A hot-air engine that runs on a mug of water needs a wheel to carry it over its dead points at about 200 rpm, where each turn lifts a 3.5 g piston assembly by 6 mm. The wheel sits on a 2.52 mm shaft with a 2.6 mm knurl, 2.45 mm long, that starts 0.2 mm from the face of a crank web; that face is 2.25 mm from the wheel's middle plane. Far from the shaft, other parts stand 3.25 mm from this plane on both sides, and a guide tube ends 42 mm below the axis. Users flick the rim with 2 N. It is the engine's showpiece, made 30,000 times a year.

Mass counts most at the rim, so I put it there: a round rim of 4.8 mm on a 75 mm wheel. In zinc it weighs 27 g and holds 7 mJ at 200 rpm, against 0.2 mJ to lift the piston. The rim leaves 0.85 mm to its neighbours on each side.

Zinc die casting gives the dense rim and thin spokes in one shot. The die parts in the wheel's middle plane, so the round rim releases both ways, and the windows have 3° of draft. Six spokes of 3.2 × 1.2 mm leave the hub straight and sweep back by 15° at the rim, with rounded corners at both ends.

A 7 mm boss reaches to the crank web and makes the bore 2.85 mm long, enough to cover the knurl. The bore is drilled and reamed to 2.5 mm in a jig, and the wheel is painted a light metallic copper.

CAD program (CadQuery, mm):

```python
"""Flywheel."""

from math import acos, atan2, cos, degrees, hypot, radians, sin, tan
import cadquery as cq

SHAFT_D = 2.5
WEB_T = 1.5
WEB_GAP = 2.5
WHEEL_X, WHEEL_D, RIM_D = 5, 75, 4.8
WINDOW_R, SPOKES, SPOKE_W, SPOKE_T = 31.6, 6, 3.2, 1.2
SPOKE_STRAIGHT = 14
SPOKE_SWEEP = 15
ROOT_R, TIP_R, WHEEL_DRAFT = 2.6, 2, 3
BOSS_D = 7                                  # on the far side
CRANK_W = WEB_GAP + 2 * WEB_T
BOSS_L = WHEEL_X - CRANK_W / 2


def polar(r, angle):
    return r * cos(radians(angle)), r * sin(radians(angle))


def spoke_edge(r, side):
    """Angle at which the curved edge of a spoke, side off its middle line, crosses radius r."""
    x, y = polar(WINDOW_R + SPOKE_W / 2, -SPOKE_SWEEP)
    bend_r = ((x - SPOKE_STRAIGHT) ** 2 + y**2) / (2 * abs(y))
    d = hypot(SPOKE_STRAIGHT, bend_r)
    spread = acos((d**2 + r**2 - (bend_r + side) ** 2) / (2 * d * r))
    return degrees(atan2(-bend_r, SPOKE_STRAIGHT) + spread)


def wheel_window(grow=0):
    """The opening between two spokes, grown all round."""
    pitch = 360 / SPOKES
    side = SPOKE_W / 2 - grow
    outer_r = WINDOW_R + grow
    bend_start = hypot(SPOKE_STRAIGHT, side)
    bend_mid = (SPOKE_STRAIGHT + WINDOW_R) / 2
    first = spoke_edge(outer_r, side)
    last = pitch + spoke_edge(outer_r, -side)
    outline = (
        cq.Workplane("XY")
        .moveTo(*polar(side / sin(radians(pitch / 2)), pitch / 2))
        .lineTo(SPOKE_STRAIGHT, side)
        .threePointArc(polar(bend_mid, spoke_edge(bend_mid, side)), polar(outer_r, first))
        .threePointArc(polar(outer_r, (first + last) / 2), polar(outer_r, last))
        .threePointArc(
            polar(bend_mid, pitch + spoke_edge(bend_mid, -side)),
            polar(bend_start, pitch + spoke_edge(bend_start, -side)),
        )
        .close()
        .val()
    )
    window = cq.Face.makeFromWires(outline)
    corners = sorted(window.Vertices(), key=lambda v: v.Center().Length)
    window = window.fillet2D(ROOT_R + grow, corners[:1])
    corners = sorted(window.Vertices(), key=lambda v: v.Center().Length)
    window = window.fillet2D(TIP_R + grow, corners[-2:])
    return window.outerWire()


def wheel_casting():
    """Parted in the middle plane of rim and spokes."""
    rim_r = (WHEEL_D - RIM_D) / 2
    draft = tan(radians(WHEEL_DRAFT))
    top = wheel_window(SPOKE_T * draft).moved(cq.Location(cq.Vector(0, 0, SPOKE_T)))
    half = cq.Workplane(obj=cq.Solid.makeLoft([wheel_window(), top], True))
    window = half.union(half.mirror("XY"))

    wheel = cq.Workplane("XY").circle(rim_r).extrude(SPOKE_T / 2, both=True)
    for i in range(SPOKES):
        wheel = wheel.cut(window.rotate((0, 0, 0), (0, 0, 1), i * 360 / SPOKES))
    rim = cq.Solid.makeTorus(rim_r, RIM_D / 2)
    boss = cq.Solid.makeCone(
        BOSS_D / 2,
        BOSS_D / 2 - BOSS_L * draft,
        BOSS_L,
        cq.Vector(0, 0, 0),
        cq.Vector(0, 0, -1),
    )
    return wheel.union(cq.Workplane(obj=rim)).union(cq.Workplane(obj=boss))


casting = wheel_casting()
shaft_hole = cq.Workplane("XY").circle(SHAFT_D / 2).extrude(WHEEL_X, both=True)

result = casting.cut(shaft_hole)
```
